Design the fixed foot of a 254 kg welding robot. Origin: floor level under the turning axis, x forward.

It stands on a pedestal with three M16 bolts at (240, 0) and (−155, ±200); the rear two also take 35 mm locating sleeves. On top, 130 mm up, sits a steel hub with a 100 mm pilot, held by twelve M8 screws from below on a 139 mm circle. Cables rise through its 70 mm bore. A loose stop ring of 166 mm bore rests 121 mm up, round the hub's seat.

Two rubber stop blocks, 50 wide, 40 high and 65 long, stand at radius 182, level 114. One is on +x with its back at y = 65; the other is on −y with its back at x = −65. Each takes 26 kN. The robot can tip the base with 5,100 N m.

At the back, a 116 × 444 mm socket plate leans 30° from upright, centred 339 mm behind the axis and 73 mm up. We need 1,500 a year.

The tipping moment pulls about 14 kN at one bolt: 5,100 N m over the 357 mm to the line through the other two. That load has to get from the hub to three feet, so the base is a ribbed shell, sand-cast in iron and open below.

Walls are 9 mm. Five radial ribs run from the raised middle toward the rim. The bolts sit in pockets on solid feet with seats 43 mm above the floor. The rim between the feet is milled back by 2 mm, so the base rests on three places and can't rock.

The top carries a 100 mm seat for the hub, and a milled collar of 165.5 mm that centres the stop ring with 0.5 mm of play. Two cast horns back the stop blocks; only the sides that carry the blocks are milled.

The sloping back has an 82 × 412 mm window behind the socket plate, which gives a hand room for the wiring. It is milled on an angle plate, and the casting is painted.

CAD program (FreeCAD, mm):

```python
"""Base."""

import FreeCAD as App
import Part
from FreeCAD import Vector
from math import acos, atan2, copysign, cos, degrees, dist, hypot, pi, radians, sin, tan

# A cut: kind, side where the tool comes from, places along the other two axes, top, floor, diameter


def polar(radius, angle, centre=(0, 0)):
    return centre[0] + radius * cos(radians(angle)), centre[1] + radius * sin(radians(angle))


def ring_of(d, count):
    return [polar(d / 2, 360 * k / count) for k in range(count)]


def corners(x0, x1, y0, y1, r):
    """The plan of a rectangle with round corners."""
    return [(x1 - r, y1 - r, r), (x0 + r, y1 - r, r), (x0 + r, y0 + r, r), (x1 - r, y0 + r, r)]


def gauge_hole(side, at, skin):
    """One of the two holes, on either side of a joint, that are in line at its zero; a bridge gauge in them sets the turn count"""
    return ("jig dowel", side, [at], skin + int(side[0] + "1"), skin - int(side[0] + "3"), 3)


def mirrored(plan):
    return [(x, -y, r) for x, y, r in reversed(plan)]


def both_stops(plan):
    """A plan at an axis's first end stop, near +x, and its mirror image at the second, near -y."""
    return plan, [(-y, -x, r) for x, y, r in reversed(plan)]


def buffer_holes(radius, level, seat, face):
    """The tapped holes in the seats of a pair of buffers."""
    floor = seat + copysign(14, seat - face)
    sides = ("+Y", "-X") if face > seat else ("-Y", "+X")
    return [("tap", side, [(way * radius, level)], way * seat, way * floor, 6) for side, way in zip(sides, (1, -1))]


CENTRE = [(0, 0)]
DRAFT, LEAD_IN = 1.5, 0.5
BLEND = 6
SAND_STOCK = 3
DRILL_POINT, JIG_POINT, COLLAR_MILL = 140, 118, 20
PITCH = {2.5: 0.45, 3: 0.5, 4: 0.7, 5: 0.8, 6: 1, 8: 1.25, 10: 1.5}
MAIN_INNER = ring_of(139, 12)
HUB_PILOT = 100
BASE_PLAN = [(0, 0, 233), (-364, 228, 14), (-364, -228, 14)]
BASE_DECK, BASE_BACK, BASE_TOP, BASE_WALL = 92, 134, 130, 9
BACK_FRONT, SLOPE_ANGLE, SLOPE_LEVEL, SLOPE_MIDDLE = -212, 60, 330, -106  # the sloping back, square to itself and along itself
FLOOR_BOLTS, FOOT_HIGH = [(240, 0), (-155, 200), (-155, -200)], 45  # for three M16, which belong to the pedestal; guide sleeves 35 H8 at the rear two
BOLT_POCKETS = [corners(212, 320, -34, 34, 14), corners(-196, -114, 168, 300, 14), corners(-196, -114, -300, -168, 14)]
BASE_RIBS = (0, 64, 128, -64, -128)
BOTTOM_LEVEL = 8
BOTTOM_SCREWS = [(x, side * y) for x, y in (polar(214, 25), polar(214, 85), (-235, 220), (-330, 222)) for side in (1, -1)]
BASE_CLIP, EARTH_SCREWS, BASE_POSTS = (-150, 18), [(-185, 75), (-205, 120)], 64  # posts under the deck
STOP_HOLES, STOP_SEAT, FLOOR_SEAT = [(-40, 205), (-40, -205)], BASE_DECK - 2, FOOT_HIGH - 2  # the holes take the fixture's screws, and are then plugged
BASE_BUFFER = {"radius": 182, "level": 114, "seat": 65, "face": 0}  # the first of a pair: x and z of its middle, y of its seat and of the face that is struck
RING_BORE = 166
RING_LEVEL = 121
HORN_FOOT, HORN_CREST, HORN_TOP = [(131, 66, 5), (204, 66, 5), (184, 98, 8), (113, 98, 8)], [(136, 67.5, 5), (202, 67.5, 5), (192, 80, 8), (132, 80, 8)], BASE_BACK
SIDE_RELIEF = [(*polar(229, 17), 16), (0, 0, 244), (-82, 231, 16), (0, 0, -211)]  # the rim is cut back, so that the base stands on its three feet
BASE_RELIEFS = [SIDE_RELIEF, mirrored(SIDE_RELIEF), [(-228, 234, 16), (-364, 228, 25), (-364, -228, 25), (-228, -234, 16), (-344, -206, -14), (-344, 206, -14)]]
BASE_JIG = [("jig", "+Z", STOP_HOLES, BASE_DECK, 70, 8), ("jig", "+Z", FLOOR_BOLTS, FOOT_HIGH, -4, 18.5)]
BASE_CUTS = [
    ("face", "-Z", None, -SAND_STOCK, 0),
    *[("pocket", "-Z", plan, 0, 2) for plan in BASE_RELIEFS],
    ("spot", "-Z", [BASE_CLIP, *EARTH_SCREWS], BASE_POSTS - 4, BASE_POSTS, 22),
    ("spot", "-Z", MAIN_INNER, 104, 108, 19),
    ("seat", "-Z", FLOOR_BOLTS[1:], 0, 12, 35),
    ("tap", "-Z", BOTTOM_SCREWS, BOTTOM_LEVEL, BOTTOM_LEVEL + 11, 5),
    ("tap", "-Z", [BASE_CLIP, *EARTH_SCREWS], BASE_POSTS, BASE_POSTS + 13, 6),
    ("recess", "+Z", CENTRE, BASE_TOP + SAND_STOCK, BASE_TOP, 176),
    ("collar", "+Z", CENTRE, BASE_TOP, RING_LEVEL, RING_BORE - 0.5),
    *[("pocket", "+Z", plan, HORN_TOP, BASE_DECK + 1) for plan in both_stops(corners(145, 222, BASE_BUFFER["seat"] - 23, BASE_BUFFER["seat"], 11))],
    ("spot", "+Z", FLOOR_BOLTS, FOOT_HIGH + 1, FLOOR_SEAT, 38),
    ("spot", "+Z", STOP_HOLES, BASE_DECK + 1, STOP_SEAT, 26),
    ("seat", "+Z", CENTRE, BASE_TOP, BASE_TOP - 6, HUB_PILOT),
    ("hole", "+Z", MAIN_INNER, BASE_TOP, 107, 9),
    ("tap", "+Z", STOP_HOLES, STOP_SEAT, STOP_SEAT - 16, 10),
]
BASE_HOLES = [*buffer_holes(**BASE_BUFFER), gauge_hole("-Y", (0, 76), -231)]
PLATE_SCREWS = [(x, y) for x in (-50, 50) for y in (-212, -72, 72, 212)]
POWER_SOCKET = (0, 182)
POWER_SCREWS = [(x, POWER_SOCKET[1] + y) for x in (-41.5, 41.5) for y in (-16, 16)]  # heavy-duty housing, size 10 B
SOCKET_WINDOW = corners(-41, 41, -206, 206, 12)
SLOPE_CUTS = [
    ("face", "+Z", None, SLOPE_LEVEL + SAND_STOCK, SLOPE_LEVEL),
    ("spot", "+Z", [(SLOPE_MIDDLE + x, y) for x, y in POWER_SCREWS], SLOPE_LEVEL, SLOPE_LEVEL - 2, 8),  # room for the screws' tips
    ("pocket", "+Z", [(SLOPE_MIDDLE + x, y, r) for x, y, r in SOCKET_WINDOW], SLOPE_LEVEL, SLOPE_LEVEL - 12),
    ("tap", "+Z", [(SLOPE_MIDDLE + x, y) for x, y in PLATE_SCREWS], SLOPE_LEVEL, SLOPE_LEVEL - 13, 5),
]


def arcs_of(plan, inset=0.0, least=1.0):
    """The corners of a plan, moved inward: centre, signed radius, and the directions of the outward normal before and after."""
    normals = [atan2(b[1] - a[1], b[0] - a[0]) - acos((a[2] - b[2]) / dist(a[:2], b[:2])) for a, b in zip(plan, plan[1:] + plan[:1])]
    for (x, y, r), before, after in zip(plan, normals[-1:] + normals[:-1], normals):
        sweep = (after - before) % (2 * pi) if r > 0 else -((before - after) % (2 * pi))
        radius = max(r - inset, least) if r > 0 else r - inset
        yield polar((r - inset - radius) / cos(sweep / 2), degrees(before + sweep / 2), (x, y)), radius, degrees(before), degrees(before + sweep)


def outline(plan, z=0.0, inset=0.0, least=1.0):
    if len(plan) == 1:
        x, y, r = plan[0]
        return Part.Wire([Part.makeCircle(r - inset, Vector(x, y, z))])
    bends = [[Vector(*polar(r, angle, centre), z) for angle in (a, (a + b) / 2, b)] for centre, r, a, b in arcs_of(plan, inset, least)]
    edges = []
    for bend, following in zip(bends, bends[1:] + bends[:1]):
        edges += [Part.Arc(*bend).toShape(), Part.makeLine(bend[2], following[0])]
    return Part.Wire(edges)


def prism(plan, start, end):
    return Part.Face(outline(plan, start)).extrude(Vector(0, 0, end - start))


def lofted(first, last, edge):
    """A body between two level outlines, with its last edge rounded."""
    body = Part.makeLoft([first, last], True, True)
    level = last.CenterOfMass.z
    return body.makeFillet(edge, [e for e in body.Edges if abs(e.CenterOfMass.z - level) < 0.01]) if edge else body


def block(plan, start, end, edge=0.0, inset=0.0, draft=DRAFT):
    """A plan drawn out from one level to another, narrowing by the draft."""
    taper = abs(end - start) * tan(radians(draft))
    return lofted(outline(plan, start, inset, edge + 1.5 + taper), outline(plan, end, inset + taper, edge + 1.5), edge)


def bosses(points, d, root, tip, edge=1.5, draft=2):
    """Round cast bosses, d across at their tips."""
    return [block([(x, y, d / 2 + abs(tip - root) * tan(radians(draft)))], root, tip, edge, draft=draft) for x, y in points]


def lugs(points, d, root, tip, plan, draft=2):
    """Bosses in a cored room; those near the wall are joined to it."""
    r, wall = d / 2 + abs(tip - root) * tan(radians(draft)), outline(plan)
    bodies = []
    for x, y in points:
        gap, nearest = wall.distToShape(Part.Vertex(x, y, 0))[:2]
        foot = nearest[0][0]
        bodies.append(block([(x, y, r)] + [(foot.x, foot.y, r)] * (gap < r + 16), root, tip, draft=draft))
    return bodies


def revolved(profile):
    points = [Vector(r, 0, z) for r, z in profile]
    return Part.Face(Part.makePolygon(points + points[:1])).revolve(Vector(0, 0, 0), Vector(0, 0, 1), 360)


def spot_in(side, point, level):
    """A point of a cut in the piece's coordinates."""
    k = "XYZ".index(side[1])
    return Vector(*point[:k], level, *point[k:2])


def toward(side):
    return spot_in(side, (0, 0), int(side[0] + "1"))


def drilling(kind, depth, d):
    """Diameter and full depth of the hole that is drilled for a cut."""
    if kind == "tap":
        return round(d - PITCH[d] + 0.01, 1), depth + 2.5 * PITCH[d]
    return d, depth


def machining(kind, side, at, top, floor, d=0):
    """What one cut takes away."""
    depth, up, r = abs(top - floor), toward(side), d / 2
    if kind == "face":
        return [Part.makeCylinder(1000, 60, spot_in(side, (0, 0), floor), up)]
    if kind == "pocket":
        return [prism(at, floor, top + copysign(0.5, top - floor))]
    if kind == "collar":
        ring = revolved([(r, top), (r + COLLAR_MILL, top), (r + COLLAR_MILL, floor), (r, floor)])
        return [ring.translated(Vector(x, y, 0)) for x, y in at]
    if kind in ("recess", "spot"):
        profile = [(r, 15), (r, -depth), (0, -depth)]
    elif kind == "seat":
        profile = [(r + LEAD_IN, 0), (r, -LEAD_IN), (r, -depth), (0, -depth)]
    else:
        drill, deep = drilling(kind, depth, d)
        mouth = [(r, 0), (r, -depth), (drill / 2, -depth)] if kind == "tap" else [(r, 0)]
        profile = mouth + [(drill / 2, -deep), (0, -deep - drill / 2 / tan(radians(JIG_POINT if "jig" in kind else DRILL_POINT) / 2))]
    tool = revolved([(0, profile[0][1]), *profile])
    turn = App.Rotation(Vector(0, 0, 1), up)
    return [tool.transformed(App.Placement(spot_in(side, point, top), turn).toMatrix()) for point in at]


def sloped(shape):
    return shape.rotated(Vector(0, 0, 0), Vector(0, 1, 0), -SLOPE_ANGLE)


def beyond_slope(level):
    return sloped(Part.makeBox(600, 600, 200, Vector(-400, -300, level)))


def base_skin():
    low = -SAND_STOCK
    back = block(BASE_PLAN, low, BASE_BACK, 6).common(block(corners(-420, BACK_FRONT + 3, -300, 300, 10), low, BASE_BACK, 6))

    # the rear corners belong to the back
    skin = block(BASE_PLAN, low, BASE_DECK, 8).common(Part.makeBox(600, 600, 200, Vector(-300, -300, -50)))
    # the seam of the dome lies under a horn
    dome = block([(0, 0, 153)], BASE_DECK - 1, 116, 12, draft=5).rotated(Vector(0, 0, 0), Vector(0, 0, 1), 35)
    skin = skin.fuse(dome)
    root = [e for e in skin.Edges if abs(e.CenterOfMass.z - BASE_DECK) < 0.01 and all(140 < hypot(v.X, v.Y) < 160 for v in e.Vertexes)]
    skin = skin.makeFillet(BLEND, root)

    skin = skin.fuse(back)
    skin = skin.fuse(bosses(CENTRE, 170, 110, BASE_TOP + SAND_STOCK) + bosses(CENTRE, 200, 110, RING_LEVEL + SAND_STOCK))
    skin = skin.fuse([lofted(outline(foot, BASE_DECK - 1), outline(crest, HORN_TOP), 2) for foot, crest in zip(both_stops(HORN_FOOT), both_stops(HORN_CREST))])
    skin = skin.removeSplitter()
    skin = skin.cut(beyond_slope(SLOPE_LEVEL + SAND_STOCK))
    for pocket in BOLT_POCKETS:
        skin = skin.cut(block(pocket, BASE_BACK, FOOT_HIGH, 5))
    return skin.fuse(block([(*FLOOR_BOLTS[0], 30), (200, 0, 44)], low, FOOT_HIGH, 4)).removeSplitter()


def base_room():
    low = -SAND_STOCK
    back = block(BASE_PLAN, low, BASE_BACK - BASE_WALL, 4, BASE_WALL).common(block(corners(-420, BACK_FRONT - 6, -300, 300, 10), low, BASE_BACK))

    room = block(BASE_PLAN, low, BASE_DECK - BASE_WALL, 4, BASE_WALL)
    room = room.fuse(back)
    room = room.fuse(block([(0, 0, 142)], 70, 106, 8, draft=5)).removeSplitter()
    room = room.cut(beyond_slope(SLOPE_LEVEL - 10))
    for pocket in BOLT_POCKETS:  # the feet
        room = room.cut(block(pocket, BASE_BACK, low - 1, inset=-13))
    for angle in BASE_RIBS:
        room = room.cut(block([(*polar(95, angle), 5.5), (*polar(236, angle), 5.5)], 108, 48, 2))
    room = room.cut(lugs(BOTTOM_SCREWS, 16, BASE_BACK, BOTTOM_LEVEL, BASE_PLAN, DRAFT))
    room = room.cut(bosses([BASE_CLIP, *EARTH_SCREWS], 20, BASE_BACK, BASE_POSTS - SAND_STOCK))
    return room.fuse(bosses(CENTRE, 68, 100, BASE_TOP + SAND_STOCK, 0)).removeSplitter()  # the harness rises here


base = base_skin().cut(base_room())
base = base.cut([tool for cut in BASE_JIG + BASE_CUTS + BASE_HOLES for tool in machining(*cut)])
for cut in SLOPE_CUTS:
    base = base.cut([sloped(tool) for tool in machining(*cut)])

result = base.removeSplitter()
Part.show(result)
```
